- Softens the end of a powered hip joint's swing. A lug on the fixed housing meets it 2 degrees before it meets a metal shoulder; the metal takes the peak torque of 30 Nm.
- It is glued in a slot in that shoulder, one of two on a disc that turns about the joint's axis, one for each end of the swing. The slot follows an arc of 33.8 mm radius, is 3.4 mm wide, runs 12 degrees back from the shoulder's face and has a round end.
- The lug passes 0.5 mm above the slot's floor and covers radii from 28 to 35 mm. There is 4.1 mm of depth.
- The pad must survive being squeezed until the metal meets.
- Grease and some sweat reach it.
- 1,200 a year.

Two degrees at 33.8 mm radius is 1.2 mm, so the pad has to stand that far out of its slot and give way by the same amount. It fills the slot's full 12 degrees as well, which makes it 14 degrees or 8.3 mm long. Closing 1.2 mm then squeezes it by only a seventh, a strain that rubber takes again and again. That holds only if the whole length can slide and shorten, so the glue goes on the round inner end alone; glued along the slot's floor, the pad would give only near the mouth, and be squeezed much harder there. A short block at the mouth of the slot would be crushed.

Rubber needs room to bulge: at 2.8 mm wide it has 0.3 mm free on each side. At 3 mm thick it stands 2.5 mm above the lug's lower edge, so the lug meets nearly all of it. The inner end is round like the slot's.

NBR resists the grease. The shape is flat, so it is die-cut from 3 mm sheet without a mould. It takes the knock out of a gentle touch; it can't stop a driven leg, and the metal beside it does that.

The model, in build123d:

```python
"""Stop pad."""

import math
from build123d import *

def polar(radius, *angles):
    return [(radius * math.cos(math.radians(a)), radius * math.sin(math.radians(a))) for a in angles]


FLEXION, STOP_MARGIN = (-30, 120), 5
STOP_R = 35
STOP_SPAN = 24
STOP_PLAY = 0.5
STOP_SLOT, STOP_PAD, STOP_PROUD = (3.4, 12), (2.8, 3), 2  # slot: width, degrees; pad: width, thickness; degrees


def beyond(bends):
    """Where the flat that lies past these bends comes to be."""
    place = Location()
    for at, slant, angle, radius in bends:
        line, half, up = Location((at, 0, 0), (0, 0, slant)), radius * math.radians(abs(angle)) / 2, math.copysign(radius, angle)
        place = place * line * Pos(-half, 0, up) * Rot(0, -angle, 0) * Pos(-half, 0, -up) * line.inverse()
    return place


STOP_SHOULDER = 180 - (FLEXION[1] - FLEXION[0]) / 2 - STOP_MARGIN - STOP_SPAN / 2  # of the disc's shoulders, either way


def outline(points, radius=0.0, plane=Plane.XY):
    """A polygon, with its corners rounded."""
    face = Face(Wire.make_polygon(points))
    face = face if face.normal_at().Z > 0 else Face(Wire.make_polygon(points[::-1]))
    return plane * (face.fillet_2d(radius, face.vertices()) if radius else face)


def prism(face, low, high):
    return Solid.extrude(Pos(0, 0, low) * face, (0, 0, high - low))


def curved(face, thickness, radius, up):
    """A flat that lies about x = 0, rolled up or down."""
    inner = radius - thickness / 2

    def seen(edge):
        points = [edge.position_at(k / 16) for k in range(17)]
        points = [Vector(inner * math.sin(p.X / radius), p.Y, -up) for p in points]
        upright = edge.geom_type == GeomType.LINE and min(abs(edge.tangent_at(0).X), abs(edge.tangent_at(0).Y)) < 1e-7
        return Edge.make_line(points[0], points[-1]) if upright else Edge.make_spline(points)

    wires = [Wire([seen(edge) for edge in wire.edges()]) for wire in (face.outer_wire(), *face.inner_wires())]
    axis = Axis((0, 0, up * radius), (0, 1, 0))
    drum = Face.revolve(Edge.make_line((0, -600, up * thickness / 2), (0, 600, up * thickness / 2)).rotate(axis, -80), 160, axis)
    return Solid.thicken(Face(wires[0], wires[1:]).project_to_shape(drum, (0, 0, up))[0], thickness, (0, 0, -up))


def folded(flat, thickness, bends):
    """A sheet about the flat as its middle, bent in turn along x."""
    strip = lambda start, end: Face.make_rect(end - start, 1000).moved(Pos((start + end) / 2, 0))
    within = lambda shape, window: [f for f in (shape & window or Compound([])).faces() if f.area > 0.01]
    parts, rest = [], Sketch(flat.faces())
    for k, (at, slant, angle, radius) in enumerate(bends):
        line, length = Location((at, 0, 0), (0, 0, slant)), radius * math.radians(abs(angle))
        place, up, count = beyond(bends[:k]), math.copysign(1, angle), math.ceil(abs(angle) / 100)
        parts += [place * prism(f, -thickness / 2, thickness / 2) for f in within(rest, line * strip(-1000, -length / 2))]
        for i in range(count):
            middle = length * ((i + 0.5) / count - 0.5)
            turned = line * Pos(-length / 2, 0, up * radius) * Rot(0, -angle * (i + 0.5) / count, 0) * Pos(0, 0, -up * radius)
            for f in within(rest, line * strip(middle - length / count / 2, middle + length / count / 2)):
                parts.append(place * turned * curved((line * Pos(middle, 0)).inverse() * f, thickness, radius, up))
        rest = Sketch(within(rest, line * strip(length / 2, 1000)))
    parts += [beyond(bends) * prism(f, -thickness / 2, thickness / 2) for f in rest.faces()]
    return parts[0].fuse(*parts[1:], tol=1e-3) if parts[1:] else parts[0]


STOP_SLOT_R = STOP_R + STOP_PLAY - STOP_SLOT[0] / 2


def stop_arc(width):
    """From the round end of the slot in one of the disc's shoulders to that of the other."""
    end = STOP_SHOULDER - STOP_SLOT[1] + math.degrees(width / 2 / STOP_SLOT_R)
    with BuildSketch() as sketch:
        SlotArc(Edge.make_three_point_arc(*polar(STOP_SLOT_R, end, 180, -end)), width)
    return sketch.face()


def wedge(start, end):
    """All that lies between two angles, less than a half turn apart."""
    return outline([(0, 0), *polar(100, start, (start + end) / 2, end)])


def flat_stop_pad():
    """Stands 1.2 mm out of its slot, so that it is squeezed by a seventh when the lug reaches the metal shoulder beside it"""
    return (stop_arc(STOP_PAD[0]) & wedge(0, STOP_SHOULDER + STOP_PROUD)).faces()[0]


flat = flat_stop_pad()
thickness = STOP_PAD[1]
bends = ()

with BuildPart() as piece:
    add(folded(flat, thickness, bends))

result = piece.part
```
